Design the soft cover through which a burette clamp touches the glass. It goes on a plain plastic post, 7.6 mm across at the root, 15 mm high and tapering 0.5° a side, which stands on a flat seat at least 10.7 mm wide and meets it in a 0.6 mm radius. Glass tubes of 8 to 20 mm lie across the post with their axis 9 mm above the seat, and press on it with 7 to 17 N.

Each cover must hold its share of a 5 N pull along the tube, 1.25 N, and keep the tube from sliding off the post's end. It must stay on in use, yet pull off by hand for washing. A neighbouring post with the same cover comes as near as 13.6 mm between centres, and the two mustn't touch. Water, ethanol and dilute bleach reach it. We use 200,000 a year.

Soft, grippy and proof against ethanol and bleach means silicone here. At a friction of 0.3 the lightest press of 7 N holds 2.1 N, against the 1.25 N asked.

The bore is 7 mm, so the sleeve stretches 0.6 mm over the post and holds without glue or an undercut. It is 16 mm deep, which leaves 1 mm free above the post, under a 2 mm cap. Outside, a waist of 9.6 mm lies between two bands of 11.2 mm. Its lowest point is 9 mm up, level with the tube's axis, so the glass centres itself and the outer band keeps it in. The bands leave about 2 mm to the neighbouring sleeve.

I have it compression moulded. The mould splits lengthwise so that the waist comes free, and one pin forms both the bore and the 1.3 mm hole in the cap. The wall at the waist is still about 1.4 mm.

The model, in CadQuery:

```python
"""Sleeve. A vented cap with a band at each end; its waist centres the glass."""

from math import radians, tan
import cadquery as cq

BORE_DRAFT = 0.5
ROOT_R = 0.6
SLEEVE_D, SLEEVE_H, SLEEVE_BAND, SLEEVE_STEP, WAIST_D, VENT_D = 11.2, 18, 2.5, 0.3, 9.6, 1.3
SEAM_W, SEAM_H = 0.4, 0.1
SLEEVE_BORE, SLEEVE_CAP = 7, 2  # stretched over the post
TOP_R = 0.8


def rise(run, angle):
    return run * tan(radians(angle))


r, top, bore_h = SLEEVE_D / 2, SLEEVE_H, SLEEVE_H - SLEEVE_CAP
low, high = (r - SLEEVE_STEP, SLEEVE_BAND + SLEEVE_STEP), (r - SLEEVE_STEP, top - SLEEVE_BAND - SLEEVE_STEP)
sleeve = (
    cq.Workplane("XZ")
    .moveTo(*low)
    .lineTo(r, SLEEVE_BAND)
    .lineTo(r, 0)
    .lineTo(SLEEVE_BORE / 2 + ROOT_R, 0)
    .lineTo(SLEEVE_BORE / 2 - rise(ROOT_R, BORE_DRAFT), ROOT_R)
    .lineTo(SLEEVE_BORE / 2 - rise(bore_h, BORE_DRAFT), bore_h)
    .lineTo(0, bore_h)
    .lineTo(0, top)
    .lineTo(r - TOP_R, top)
    .tangentArcPoint((TOP_R, -TOP_R))
    .lineTo(r, top - SLEEVE_BAND)
    .lineTo(*high)
    .threePointArc((WAIST_D / 2, top / 2), low)
    .close()
    .revolve(360, (0, 0, 0), (0, 1, 0))
)

# the mould's seam across the cap
seam = cq.Workplane("XY", origin=(0, 0, top)).rect(SLEEVE_D - 2, SEAM_W).extrude(SEAM_H)

result = sleeve.union(seam).faces(">Z").workplane(origin=(0, 0, 0)).hole(VENT_D)
```
